The forearm of a robot arm needs a light cover over its plates and cables that can be lifted off upward. From the elbow axis, forward and up, the plates' outer faces are 22.5 mm to each side, with M2.5 threads at 136 and 184 mm forward and 46 mm up; the elbow hubs have 27 mm radius, an upper arm 62 mm wide swings between them through 180°, and the wrist motor's ring, which stays in sight, has 31 mm radius about a point 245 mm forward and 60 mm up. Leads enter on top at 26 mm, leave on top at 186 mm and leave on the left at 198 mm forward and 57 mm up; the cover bears only knocks, people see it from close by, and 200 are made a year.

The cover has to be narrow over the plates and wide at the elbow, and still clear a moving arm. I make it from flat facets: a ridged beam 50 mm wide that runs into a hood 74 mm wide over the elbow.

Sintered PA12 suits the cut-outs on several sides and needs no tool at this volume. Walls of 1.6 mm keep it light. The heels beside the upper arm are about 4 mm thick, because they stand free.

An arch of 29 mm radius clears the hubs by 2 mm, and the front ends 0.5 mm from the motor's ring. The two top openings are closed round, so their leads must be unplugged and drawn through before the cover comes right off. The one on the left runs down to the lower edge, so the cover lifts off past that lead.

Four bosses reach in to the plates, so the screws don't bend the thin walls. The surface is filled and painted.

CAD program (CadQuery, mm):

```python
"""Forearm cover."""

import math
import cadquery as cq

CLEARANCE = {2: 2.4, 2.5: 2.9, 3: 3.4, 4: 4.5, 5: 5.5, 6: 6.6}
RUN_GAP = 1
WEB = 4
FOREARM = 245
FOREARM_UP = 60
BIG_FACE = -27
FORK = -BIG_FACE + WEB + RUN_GAP
ELBOW_R = 27
PLATE_OUT = 22.5
RING_R = 31
COVER_SCREWS = [(136, 46), (184, 46)]
COVER_HALF, COVER_WIDE, COVER_RIDGE, COVER_WALL = 25, 37, 93, 1.6
WRIST_LEAD_OUT = (198, 57)
CAMERA_LEAD_X = 186


def polar(r, angle, about=(0, 0)):
    return about[0] + r * math.cos(math.radians(angle)), about[1] + r * math.sin(math.radians(angle))


def block(x0, x1, y0, y1, z0, z1):
    return cq.Workplane(origin=(x0, y0, z0)).box(x1 - x0, y1 - y0, z1 - z0, centered=False)


def belt(plane, *wheels):
    """The outline of tangents and arcs round circles (u, v, r), anticlockwise."""
    spans = []
    for a, b in zip(wheels, wheels[1:] + wheels[:1]):
        way = math.degrees(math.atan2(b[1] - a[1], b[0] - a[0]) - math.acos((a[2] - b[2]) / math.dist(a[:2], b[:2])))
        spans.append((way, polar(a[2], way, a), polar(b[2], way, b)))
    wire = plane.moveTo(*spans[-1][2])
    for wheel, before, after in zip(wheels, spans[-1:] + spans[:-1], spans):
        turn = (after[0] - before[0]) % 360
        wire = wire.threePointArc(polar(wheel[2], before[0] + turn / 2, wheel), after[1]).lineTo(*after[2])
    return wire.close()


def forearm_facets(inset):
    """The forearm cover as a solid: a ridged beam and a wider hood over the elbow, every facet drawn in by inset."""
    peak, nape, back, heel = (74, 0, COVER_RIDGE), (6, 0, 66), (-30, 0, 40), (-41, 0, 12)
    roof = [(peak, (FOREARM, 0, COVER_RIDGE), (76, 19, 88)), (nape, peak, (76, 19, 88)), (back, nape, (9, 19, 61)), (heel, back, (-27, 19, 38))]
    beam = [((0, 19, 88), (1, 19, 88), (0, COVER_HALF, 81))]
    hood = [((0, 20.5, 86), (1, 20.5, 86), (0, COVER_WIDE, 42)), ((88, COVER_HALF, 72), (124, COVER_HALF, 42), (70, COVER_WIDE, 42))]
    solids = []
    for half, facets, front in ((COVER_HALF, roof + beam, FOREARM), (COVER_WIDE, roof + hood, 150)):
        solid = block(-50, front + inset, inset - half, half - inset, -20 - inset, 100)
        for a, b, c in facets:
            for side in (1, -1):
                u, v, w = (cq.Vector(x, side * y, z) for x, y, z in (a, b, c))
                facet = cq.Plane(origin=u, xDir=v - u, normal=(v - u).cross(w - u) * side)
                outside = cq.Workplane(facet).workplane(offset=-inset).rect(1000, 1000).extrude(500)
                solid = solid.cut(outside)
        solids.append(solid)
    return solids[0].union(solids[1])


def forearm_hollow():
    # the heels beside the upper arm stay thick
    return (
        forearm_facets(COVER_WALL)
        .cut(block(-50, -8, FORK + 0.8, COVER_WIDE, -25, 40))
        .cut(block(-50, -8, -COVER_WIDE, -FORK - 0.8, -25, 40))
    )


arch = ELBOW_R + 2
side_view = (
    cq.Workplane("XZ")
    .polyline([(-50, -4), (-20, -4), (-6, 28.5), (18, 39.5), (234, 39.5), (234, 100), (-50, 100)])
    .close()
    .extrude(50, both=True)
    .edges(cq.selectors.NearestToPointSelector((18, 0, 39.5)))
    .fillet(10)
)
elbow_loop = cq.Workplane(origin=(26, 0, 75)).box(24, 15, 50).edges("|Z").fillet(7)
camera_lead = belt(cq.Workplane("XY", origin=(0, 0, 78)), (CAMERA_LEAD_X, 0, 4), (CAMERA_LEAD_X + 7, -30, 9)).extrude(22)
wrist_loop = belt(cq.Workplane("XZ"), (*WRIST_LEAD_OUT, 7), (WRIST_LEAD_OUT[0], 20, 7)).extrude(-50)

result = (
    forearm_facets(0)
    .cut(forearm_hollow())
    .intersect(side_view)
    .cut(belt(cq.Workplane("XZ"), (0, 0, arch), (0, -30, arch)).extrude(50, both=True))
    .cut(block(-60, 0, -FORK - 0.5, FORK + 0.5, -20, 22))  # the upper arm swings in here
    .cut(belt(cq.Workplane("XZ"), (FOREARM, FOREARM_UP, RING_R + 0.5), (FOREARM, 0, RING_R + 0.5)).extrude(50, both=True))
    .cut(elbow_loop)  # the elbow loop enters
    .cut(camera_lead)  # the camera lead leaves
    .cut(wrist_loop)  # the wrist loop leaves
)
for side in (-1, 1):
    screws = cq.Workplane("XZ", origin=(0, side * COVER_HALF, 0)).pushPoints(COVER_SCREWS)
    result = result.union(screws.circle(8 / 2).extrude(side * (COVER_HALF - PLATE_OUT)))
    screws = cq.Workplane("XZ", origin=(0, side * COVER_HALF, 0)).pushPoints(COVER_SCREWS)
    result = result.cut(screws.circle(CLEARANCE[2.5] / 2).extrude(side * WEB))
```
